- One half of a split clamp that holds a drone's tubular arm between two hub plates. Two clamps, 18 mm apart, hold each arm.
- Datum: the tube's axis, along x, with the clamp's middle at x = 0.
- Tube: 13 mm outside, 0.8 mm wall, with a 3 mm hole through its top and bottom at x = 0. The clamp must fix the arm's reach and keep it from turning by more than 1 degree.
- Hub plate: its face lies 8 mm from the axis and has M3 bolt holes at y = ±9.5. The bolts run through both halves and both plates.
- Speed controllers lie alongside: stay within 12.7 mm of the axis in y.
- Load: 154 N across the tube, from 10 N of thrust at the arm's far end.
- Outdoor use, dry.
- 9,600 a year.

At 9,600 a year a mould pays, and if both halves are the same piece one mould makes them all. Glass-filled nylon is ample: 154 N over a saddle 13 mm wide and 8 mm long is 1.5 MPa.

The half is 25 mm wide, which leaves 1.4 mm of wall on each side of a 3.2 mm bolt hole at the split face and stays inside the controllers. Above the tube 1.5 mm remains. The split face stops 0.1 mm short of the axis, so two halves leave a 0.2 mm gap and the bolts pinch the tube before the halves meet.

A peg in the saddle reaches 1 mm inward, through the tube's 0.8 mm wall. It is 2.9 mm across at its root and tapers slightly for release. In the 3 mm hole it lets the arm turn about half a degree each way. The split face is the parting face, and the outer sides have 1 degree of draft.

The part in CadQuery (millimetres):

```python
"""Arm clamp. One half of a split clamp; the tube lies along x at z = 0."""

import cadquery as cq

M3_CLEAR = 3.2
ARM_D = 13
PEG_D = 2.9
PEG_L = 1
CLAMP_W, CLAMP_L, CLAMP_H, CLAMP_GAP, CLAMP_BOLTS = 25, 8, 8, 0.1, 19

profile = cq.Sketch().rect(CLAMP_L, CLAMP_W).vertices().fillet(2.5)
body = (
    cq.Workplane("XY", origin=(0, 0, CLAMP_GAP))
    .placeSketch(profile)
    .extrude(CLAMP_H - CLAMP_GAP, taper=1)
)
arm = cq.Workplane("YZ").circle(ARM_D / 2).extrude(CLAMP_L, both=True)
peg = cq.Workplane(
    obj=cq.Solid.makeCone(
        PEG_D / 2 - 0.06, PEG_D / 2, PEG_L + 0.1, pnt=cq.Vector(0, 0, ARM_D / 2 - PEG_L)
    )
)
bolts = (
    cq.Workplane("XY")
    .pushPoints([(0, CLAMP_BOLTS / 2), (0, -CLAMP_BOLTS / 2)])
    .circle(M3_CLEAR / 2)
    .extrude(CLAMP_H + 1)
)

result = body.cut(arm).union(peg).cut(bolts)
```
